- This part stiffens the rubber head of a 50 mm suction cup and passes the load to three screws.
- Datum: its underside, on the centre line. The adapter's flat face, 28 mm across, lies 3.5 mm above.
- Three M3 screws on an 18 mm circle pass through it, and their 5.5 mm heads bear on the underside.
- A 6 mm air port runs through the centre and needs a rubber lining.
- The rubber head is 40.5 mm across and must enclose the rim. At least 1.5 mm of rubber is needed above the part as a gasket.
- A sealing ring presses on that rubber between diameters of 25.7 and 27.3 mm and needs unbroken support.
- Worst load: 118 N, spread round the head's rim.
- The rubber must stay locked to the part even if its bond weakens.
- Quantity: 10,000 a year.

A flat disc does the whole job, so it is pierced and blanked from 1.9 mm DC01 strip, tumbled and phosphated. That gauge leaves 1.6 mm for the gasket.

With 118 N at the head's rim, 11.25 mm outside the screw circle, the steel left between the holes on that circle is 37 mm wide. The bending stress is 6 × 118 × 11.25 / (37 × 1.9²) = 60 N/mm², against a yield of at least 140.

A diameter of 37 mm supports the head almost to its edge and leaves at least 1.75 mm of rubber round the rim. The 8 mm bore gives the port a lining 1 mm thick. The screw holes are 3.4 mm, the medium clearance for M3. Three 3 mm holes midway between them let rubber through to lock the disc. They end at a diameter of 21 mm, well inside the sealing ring.

The part in build123d (millimetres):

```python
"""Plate 50."""

from typing import NamedTuple
from build123d import *

SIZES = (40, 50, 63, 80, 100, 125, 150)  # nominal sealing diameters


def by_size(*values):
    return dict(zip(SIZES, values, strict=True))


class Mount(NamedTuple):
    """The face that is screwed to the gripper's adapter."""

    port_d: float
    recess_d: float
    lining: float  # rubber between the port and the plate's bore
    holes: int
    hole_d: float  # in the rubber
    clearance_d: float  # in the plate, to ISO 273 medium
    circle_d: float
    counterbore_d: float
    seat: float  # top face to the screw heads' seat


MOUNT_M3 = Mount(port_d=6, recess_d=11, lining=1, holes=3, hole_d=4, clearance_d=3.4, circle_d=18, counterbore_d=6.5, seat=3.5)
MOUNT_M4 = Mount(port_d=8, recess_d=15, lining=1.5, holes=4, hole_d=5, clearance_d=4.5, circle_d=34, counterbore_d=8, seat=4.5)
MOUNT_M5 = Mount(port_d=10, recess_d=20.5, lining=2, holes=4, hole_d=6, clearance_d=5.5, circle_d=40, counterbore_d=9.5, seat=6.5)
MOUNT_63 = MOUNT_M4._replace(hole_d=4.5)  # the same face, with plain M4 clearance holes
MOUNT_150 = MOUNT_M5._replace(port_d=11, recess_d=21, hole_d=8, clearance_d=6.6, counterbore_d=12, seat=7)
MOUNT = by_size(MOUNT_M3, MOUNT_M3, MOUNT_63, MOUNT_M4, MOUNT_M5, MOUNT_M5, MOUNT_150)
PLATE_D = by_size(28, 37, 48.5, 60, 79, 104, 108.5)
PLATE_T = by_size(1.9, 1.9, 2.28, 2.28, 3.42, 3.42, 4.76)  # stock gauges
KEYS = by_size(3, 3, 4, 4, 4, 12, 12)
KEY_D = by_size(3, 3, 5, 5, 6, 5, 6)
KEY_CIRCLE = by_size(18, 18, 34, 34, 40, 84, 84)
HOLE_ANGLE = by_size(60, -10, 60, 43, 0, 27, 60)  # the first screw hole, in degrees from the X axis


def screw_places(size):
    return PolarLocations(MOUNT[size].circle_d / 2, MOUNT[size].holes, HOLE_ANGLE[size])


def key_places(size):
    return PolarLocations(KEY_CIRCLE[size] / 2, KEYS[size], HOLE_ANGLE[size] + 180 / KEYS[size])


def plate_bore(size):
    return MOUNT[size].port_d + 2 * MOUNT[size].lining


size = 50

with BuildPart() as disc:
    with BuildSketch():
        Circle(PLATE_D[size] / 2)
        Circle(plate_bore(size) / 2, mode=Mode.SUBTRACT)
        with screw_places(size):
            Circle(MOUNT[size].clearance_d / 2, mode=Mode.SUBTRACT)
        with key_places(size):
            Circle(KEY_D[size] / 2, mode=Mode.SUBTRACT)
    extrude(amount=PLATE_T[size])

result = disc.part
```
